We need the thumb's first and longest bone for a hand that is posed by hand and holds by friction (0.3).

Datum: the rear hinge axis, Z to the tip, Y to the palm. The front axis is parallel, at Z 45.5; the thumb's tip is at Z 95.

Rear fork: cheeks of 9 mm radius, slot 5.9 mm, pin 8.5 mm. A 37 N pad bears 6.8 mm behind the axis. The straight stop is a shelf at Y -2.85; the slot ends at Z -9.3. The flexed stop is a flat 6.8 mm from the axis, met at 60 degrees.

Front: the next tongue is 5.5 mm thick, with a 7.5 mm eye radius, a 9 mm tail and an 8.5 mm pin. It flexes 60 degrees onto a heel 4.6 mm long. House its pad, 2.6 x 3 mm, and spring, 2.5 x 6.1 mm.

The tip carries 0.5 N by friction and 15 N against stops. Indoor use, satin silver, 100 a year.

At 15 N the rear hinge sees 15 x 95 = 1,425 N mm, so the stops shape this bone more than the friction does.

The tongue's tail is 8.8 mm long, which leaves 0.5 mm to the slot's end and keeps the force on the shelf near 1,425/8.8 = 162 N. A heel on the palm side runs out into the bone and meets the other stop at 60 degrees. The eye has 6.8 mm radius and holds 37 x 0.3 x (6.8 + 4.25) = 123 N mm; 0.5 N at the tip asks 48 plus the thumb's weight.

The front fork has cheeks of 8.7 mm radius, 17 mm wide, round a 5.9 mm slot. The spring's hole, 2.7 mm wide, tilts 7 degrees toward the back to stay in the bone, with a sleeve of 1.1 mm wall round it.

Between the knuckles the bone narrows to 8.8 mm wide and 10 deep. That saves mass, and 15 N still bends it at under 10 MPa.

At 100 a year this shape is printed in PA12 powder. The pin bores are drawn at finished size but printed 0.4 mm under it, then drilled and reamed, and the bone is painted.

The model, in CadQuery:

```python
"""Thumb metacarpal."""

import math
import cadquery as cq


class Brake:
    def __init__(self, outer, fitted, pad, hole):
        self.outer, self.fitted, self.pad, self.hole = outer, fitted, pad, hole


class Knuckle:
    def __init__(self, radius, width, edge, tongue, eye, tail, pin, heel, travel, opening, brake, slant):
        self.radius, self.width, self.edge = radius, width, edge
        self.tongue, self.eye, self.tail = tongue, eye, tail
        self.pin, self.heel = pin, heel
        self.travel, self.opening = travel, opening
        self.brake, self.slant = brake, slant


class Bone:
    def __init__(self, rows, length, girth, root, head):
        self.rows, self.length, self.girth, self.root, self.head = rows, length, girth, root, head


BRAKE = Brake(3.5, 7, 3.2, 3.7)
SMALL_BRAKE = Brake(2.5, 6.1, 3, 2.7)
BRAKE_WALL, BRAKE_RUN_OUT = 1.1, 8  # the least wall on the palm side of a knuckle's brake, and the length over which it sinks into the bone
SHELF_WALL = 1  # over the hole's crown, where the tail lands; the solid on each side carries it
THUMB_CMC = Knuckle(9, 17, 2.2, 5.5, 6.8, 8.8, 8.5, 5.4, 60, 70, BRAKE, 0)
THUMB_MCP = Knuckle(8.7, 17, 2.2, 5.5, 7.5, 9, 8.5, 4.6, 60, 100, SMALL_BRAKE, 7)
GAP = 0.5  # between a shoulder and its cheek, and between a tail's end and the floor of its slot
SIDE_GAP = 0.2  # between a tongue and each cheek
BLEND = 5  # where a bone runs into its cheeks
EYE_GAP = 0.4  # round the eye
HEEL_RUN, LEDGE_RUN = 1.5, 1.9  # heel and ledge run out into their bones so many cheek radii from the axis
LEDGE_OVER, LEDGE_LAND, LEDGE_TIE = 0.7, 0.9, 1  # a ledge passes the heel, ends blunt, and reaches into each cheek by so much
LEAD = 0.3  # lead-in chamfer of the bores
FORK_LEAD, FORK_LEAD_ARC = 0.5, 45  # on a fork's inner rims, so many degrees each way; it eases the tongue in
UNDERSIZE = 0.02
GROOVE, GROOVE_DEPTH = 0.5, 0.8  # the ring that is left open round each end of a pin
DRILL_POINT = 118
FULLNESS = 3.3  # of a bone's section: 2 is an ellipse
THUMB_METACARPAL_ROWS = [(-9, 7, 5.4, 6), (-4, 8.3, 7.4, 7.8), (4.5, 8.3, 8.4, 7.7), (15, 5.6, 8, 3.8), (26, 4.4, 7.9, 2.2), (34, 5.4, 7.8, 3.7), (40.5, 6.9, 7.8, 5.8), (46, 7.4, 7.7, 6.6)]
THUMB_METACARPAL = Bone(THUMB_METACARPAL_ROWS, 45.5, 1, THUMB_CMC, THUMB_MCP)
SIDE = cq.Plane((0, 0, 0), (0, 0, 1), (-1, 0, 0))  # a bone from the side: along it, and toward the palm
FAR = 40  # beyond any knuckle


def polar(radius, angle):
    return cq.Vector(radius * math.cos(math.radians(angle)), radius * math.sin(math.radians(angle)))


def point_length(diameter):
    return diameter / 2 / math.tan(math.radians(DRILL_POINT / 2))


def oval(half_width, low, high, fullness, z):
    """A full oval from low to high, as a wire at height z."""
    points = []
    for step in range(24):
        way = polar(1, 90 + 15 * step)
        reach = (abs(way.x) ** fullness + abs(way.y) ** fullness) ** (-1 / fullness)
        points.append(cq.Vector(half_width * reach * way.x, (low + high) / 2 + (high - low) / 2 * reach * way.y, z))
    return cq.Wire.assembleEdges([cq.Edge.makeSpline(points, periodic=True, parameters=list(range(25)))])


def cheeks(k):
    return (
        cq.Workplane("XY")
        .cylinder(k.width, k.radius)
        .edges("%CIRCLE")
        .fillet(k.edge)
        .rotate((0, 0, 0), (0, 1, 0), 90)
    )


def ledge(k):
    """Where the face that stops flexion touches the eye, and the way that it runs from there."""
    return polar(k.eye, 90 + k.opening), polar(1, k.opening)


def buttress(k):
    """It carries the ledge out past the heel, and ties it to both cheeks."""
    start, run = ledge(k)
    end = start + run * (k.heel + LEDGE_OVER)
    return (
        cq.Workplane(SIDE)
        .polyline([(0, 0), end, end + start.normalized() * LEDGE_LAND, (-LEDGE_RUN * k.radius, 0)])
        .close()
        .extrude(k.tongue / 2 + SIDE_GAP + LEDGE_TIE, both=True)
    )


def knuckle_brake(k, shape):
    """Puts a shape where the pad touches a tongue's eye, with z into the bone behind the fork."""
    return shape.translate((0, 0, k.eye)).rotate((0, 0, 0), (1, 0, 0), 180 - k.slant)


def brake_depth(brake):
    """From the pad's face to the drill's point, which the spring stands in."""
    return brake.pad + brake.fitted - point_length(brake.hole - brake.outer)


def drilled(diameter, depth):
    """A blind hole along z, with the drill's point."""
    r = (diameter - UNDERSIZE) / 2
    return (
        cq.Workplane("XZ")
        .polyline([(0, 0), (r, 0), (r, depth), (0, depth + point_length(2 * r))])
        .close()
        .revolve(360, (0, 0, 0), (0, 1, 0))
    )


def brake_hole(brake):
    return drilled(brake.hole, brake_depth(brake))


def brake_sleeve(brake):
    """The wall round a brake's hole; in this bone it lies wholly inside the outer shape."""
    r, depth = brake.hole / 2 + BRAKE_WALL, brake_depth(brake)
    return (
        cq.Workplane("XZ")
        .polyline([(0, 0), (r, 0), (r, depth), (r / 2, depth + BRAKE_RUN_OUT), (0, depth + BRAKE_RUN_OUT)])
        .close()
        .revolve(360, (0, 0, 0), (0, 1, 0))
    )


def shelf(k, behind):
    """A point of the face that the tail lands on, so far behind the axis."""
    slant = math.radians(k.slant)
    return -behind, -(k.brake.hole / 2 + SHELF_WALL) / math.cos(slant) - behind * math.tan(slant)


def skin(bone):
    """A bone's outer shape: a waisted loft that flows into a round knuckle."""
    stretch, top = bone.length / bone.rows[-1][0], (0, 0, bone.length)
    sections = [
        oval(half * bone.girth, -back * bone.girth, palm * bone.girth, FULLNESS, z * stretch)
        for z, half, back, palm in bone.rows
    ]
    return (
        cq.Workplane(obj=cq.Solid.makeLoft(sections))
        .union(cheeks(bone.head).translate(top))
        .edges()
        .filter(lambda e: e.geomType() == "BSPLINE" and e.BoundingBox().zmin > bone.length - bone.head.radius - GAP)
        .fillet(BLEND)
        .union(buttress(bone.head).translate(top))
        .union(knuckle_brake(bone.head, brake_sleeve(bone.head.brake)).translate(top))
    )


def bore(diameter, length, groove=0, groove_depth=0):
    """A reamed hole along x, with a lead-in at each end, which may lie at the floor of a counterbore."""
    r, floor, mouth = (diameter - UNDERSIZE) / 2, length / 2 - groove_depth, length / 2 + SIDE_GAP / 2
    counterbore = [(mouth, diameter / 2 + groove), (floor, diameter / 2 + groove)] if groove else [(mouth, r + LEAD)]
    half = [(mouth, 0), *counterbore, (floor, r + LEAD), (floor - LEAD, r)]
    return (
        cq.Workplane("XY")
        .polyline(half + [(-x, y) for x, y in reversed(half)])
        .close()
        .revolve(360, (0, 0, 0), (1, 0, 0))
    )


def rim_leads(radius, half_slot):
    """The chamfers at the mouth of a fork, on its two inner rims."""
    inner, outer = half_slot - FORK_LEAD, half_slot + 3 * FORK_LEAD
    low, high = radius - 2 * FORK_LEAD, radius + 2 * FORK_LEAD
    return (
        cq.Workplane("XZ")
        .polyline([(-inner, low), (inner, low), (outer, high), (-outer, high)])
        .close()
        .revolve(2 * FORK_LEAD_ARC, (0, 0, 0), (1, 0, 0))
        .rotate((0, 0, 0), (1, 0, 0), -FORK_LEAD_ARC)
    )


def fork_room(k):
    """What a fork lacks: the slot, whose shelf alone stops the tail and whose ledge stops the heel, the brake's hole and the pin's bore."""
    (start, run), floor, cheek = ledge(k), k.tail + GAP, k.tongue / 2 + SIDE_GAP
    slot = (
        cq.Workplane(SIDE)
        .polyline([(-floor, -FAR), (FAR, -FAR), (FAR, FAR), start + run * FAR, start, shelf(k, 0), shelf(k, floor)])
        .close()
        .extrude(cheek, both=True)
    )
    return (
        cq.Workplane(SIDE)
        .circle(k.eye + EYE_GAP)
        .extrude(cheek, both=True)
        .union(slot)
        .union(rim_leads(k.radius, cheek))
        .union(knuckle_brake(k, brake_hole(k.brake)))
        .union(bore(k.pin, k.width, GROOVE, GROOVE_DEPTH))
    )


def shoulder_room(k):
    """What a bone's root lacks: room for both cheeks, and all but the square tail behind the axis."""
    r = k.radius + GAP
    behind = (
        cq.Workplane(SIDE)
        .polyline([(-FAR, -FAR / 2), (-k.tail, -FAR / 2), shelf(k, k.tail), shelf(k, 0), (k.heel, k.eye), (k.heel, FAR / 2), (-FAR, FAR / 2)])
        .close()
        .extrude(k.tongue / 2, both=True)
    )
    return (
        cq.Workplane(SIDE)
        .workplane(offset=k.tongue / 2)
        .moveTo(0, -r)
        .threePointArc((r, 0), (0, r))
        .lineTo(0, FAR / 2)
        .lineTo(-FAR, FAR / 2)
        .lineTo(-FAR, -FAR / 2)
        .lineTo(0, -FAR / 2)
        .close()
        .extrude(k.width)
        .mirror("YZ", union=True)
        .union(behind)
    )


def eye(k):
    """The round of a tongue, and its heel, which runs out into the bone."""
    ahead = k.opening - k.travel
    touch = polar(k.eye, 90 + ahead)
    return (
        cq.Workplane(SIDE)
        .moveTo(touch.x, touch.y)
        .threePointArc(polar(k.eye, 225), (k.eye, 0))
        .polyline([(HEEL_RUN * k.radius, 0), (k.heel, k.eye), touch + polar(k.heel, ahead)], includeCurrent=True)
        .close()
        .extrude(k.tongue / 2, both=True)
    )


bone = THUMB_METACARPAL

root = bone.root
result = (
    skin(bone)
    .cut(shoulder_room(root))
    .union(eye(root))
    .cut(bore(root.pin, root.tongue))
    .cut(fork_room(bone.head).translate((0, 0, bone.length)))
)
```
